- Sits between a live welding torch and the metal clamp that holds it. The clamp is not earthed: a second insulator parts it from the robot. The bush must insulate, and fix the torch's height and direction.
- Datum: the clamp's rear face, on the torch axis, forward positive.
- Clamp: 30 mm long, split, with a 30 mm bore. Its front has a recess 2 mm deep for a 40 mm collar with flats 18 mm to one side of the axis and 16.5 mm to the other.
- Torch body: 24.05 mm across from -8 to 34 mm. Then comes a 30 mm collar, 4 mm thick, with flats at 13.5 and 12.5 mm on the same sides.
- The torch must fit in one direction only.
- 36 V welding voltage; at least 6 mm of surface between live metal and clamp, as dust settles there.
- Warm, below 100 °C, and squeezed by the clamp.
- Yearly quantity: 300.

The bush has to insulate while it is squeezed and warm. Phenolic laminate does both and doesn't creep out of a clamp as a soft plastic would. It is turned from rod, then milled for the flats.

The body is 29.96 mm outside and 24 mm inside, which leaves a 3 mm wall and a press fit on the torch. It is 46 mm long, so it stands out of the clamp by 8 mm at each end. Those 8 mm are the surface path that dust would have to bridge.

At the front a 40 mm collar, 10 mm thick, drops into the clamp's recess and sets the height. Its flats at 18 and 16.5 mm match the recess. A pocket 4 mm deep in the collar takes the torch's own collar, with 0.02 mm of play at each flat. Both pairs of flats are unequal, so neither piece goes in turned by half a turn.

CAD program (FreeCAD, mm):

```python
"""Clamp bush. z runs forward along the torch axis; the clamp's rear face, the brief's datum, is at z = 168."""

import FreeCAD as App
import Part
from FreeCAD import Vector

PLAY = 0.04
TORCH_D = 30
BODY_D = 24
CLAMP_Z = (168, 198)
COLLAR_D, COLLAR_FLATS, BUSH_OD, BUSH_FLATS, BUSH_SEAT = 30, (-13.5, 12.5), 40, (-18, 16.5), 196  # unequal flats key the neck in its bush and the bush in its clamp
NECK_START = 186


def turned(profile):
    """A profile of (radius, level) revolved about the z axis."""
    points = [Vector(r, 0, z) for r, z in profile]
    face = Part.Face(Part.makePolygon(points + points[:1]))
    return face.revolve(Vector(0, 0, 0), Vector(0, 0, 1), 360)


def flats(pair, d, top, bottom):
    """Two flats on a collar, d across."""
    return [Part.makeBox(14, d + 8, top - bottom, Vector(x if x > 0 else x - 14, -d / 2 - 4, bottom)) for x in pair]


def keyed_recess(pair, d, top, bottom):
    """The recess that takes such a collar in one position only."""
    box = Part.makeBox(pair[1] - pair[0] + PLAY, d + 0.4, top - bottom, Vector(pair[0] - PLAY / 2, -d / 2 - 0.2, bottom))
    upright = [e for e in box.Edges if e.BoundBox.XLength < 0.01 and e.BoundBox.YLength < 0.01]
    return box.makeFillet(5.5, upright)


BODY_BACK, COLLAR_Z = CLAMP_Z[0] - 8, (NECK_START + 16, NECK_START + 20)
EDGE = 0.5
body_r, bush_r, bore_r = (TORCH_D - PLAY) / 2, BUSH_OD / 2, BODY_D / 2

outside = [
    (body_r - EDGE, BODY_BACK),
    (body_r, BODY_BACK + EDGE),
    (body_r, BUSH_SEAT),
    (bush_r - EDGE, BUSH_SEAT),
    (bush_r, BUSH_SEAT + EDGE),
    (bush_r, COLLAR_Z[1] - EDGE),
    (bush_r - EDGE, COLLAR_Z[1]),
]
inside = [
    (bore_r + EDGE, BODY_BACK),
    (bore_r, BODY_BACK + EDGE),
    (bore_r, COLLAR_Z[1] - EDGE),
    (bore_r + EDGE, COLLAR_Z[1]),
]

bush = turned(outside + inside[::-1])
bush = bush.cut(keyed_recess(COLLAR_FLATS, COLLAR_D, COLLAR_Z[1], COLLAR_Z[0]))
for flat in flats(BUSH_FLATS, BUSH_OD, COLLAR_Z[1], BUSH_SEAT - 0.5):
    bush = bush.cut(flat)

result = bush.removeSplitter()
Part.show(result)
```
